A bay with solvent bottles in a spill tray needs its air drawn off low down, since solvent vapour is heavier than air. Heights are from the tray's rim.

- Above, at height 262, ends a polypropylene damper on the exhaust header, 50 mm outside and 44 inside, pointing down. The part continues it, permanently joined.
- The air should be taken in no higher than 120 mm.
- A bottle rack, 65 mm high, begins 24 mm behind the damper's axis; keep at least 25 mm above it. The nearest bottle's wall is 57 mm from the axis.
- Air flow is 80 m³/h.
- 30 a year.

All this needs is a straight extension of the damper: polypropylene pipe, 50 mm outside with a 3 mm wall, sawn to 160 mm and butt-welded with hot gas. Equal diameters leave no step inside, where condensed solvent could gather.

The length settles the height of the mouth. It opens about 102 mm above the tray's rim, low enough for the vapour, and 37 mm above the rack, so the air can still flow in from all round. The pipe's wall stays 32 mm from the nearest bottle, which can be lifted out past it.

Through the 44 mm bore, 1,520 mm², 80 m³/h flows at about 15 m/s. That takes some 130 Pa of dynamic pressure, and the square sawn mouth loses at least half as much again at the entry. The house exhaust therefore has to supply about 200 Pa for this pipe, besides what damper and header lose.

CAD program (build123d, mm):

```python
"""Bay pipe. Draws from the bay above the spill tray, where solvent vapour gathers.

z = 0 is the open mouth, 102 above the tray's rim; the upper end is welded to the damper.
"""

from build123d import *

CUP_EXHAUST_D = 50
PIPE_WALL = 3
BAY_PIPE = 160
CUT = Mode.SUBTRACT
CENTRE = ((0, 0),)


def across(axis, span):
    """The sketch plane of a feature that spans along axis; its coordinates are the other two, in x, y, z order."""
    return Plane.XZ.offset(-max(span)) if axis == "Y" else (Plane.YZ if axis == "X" else Plane.XY).offset(min(span))


def boss(d, span, at=CENTRE, axis="Z", mode=Mode.ADD):
    with BuildSketch(across(axis, span)) as outline:
        with Locations(*at):
            Circle(d / 2)
    extrude(outline.sketch, abs(span[1] - span[0]), mode=mode)


def holes(d, span, at=CENTRE, axis="Z"):
    boss(d, span, at, axis, CUT)


outside = CUP_EXHAUST_D
inside = CUP_EXHAUST_D - 2 * PIPE_WALL
span = (0, BAY_PIPE)

with BuildPart() as part:
    boss(outside, span)
    holes(inside, span)

result = part.part
```
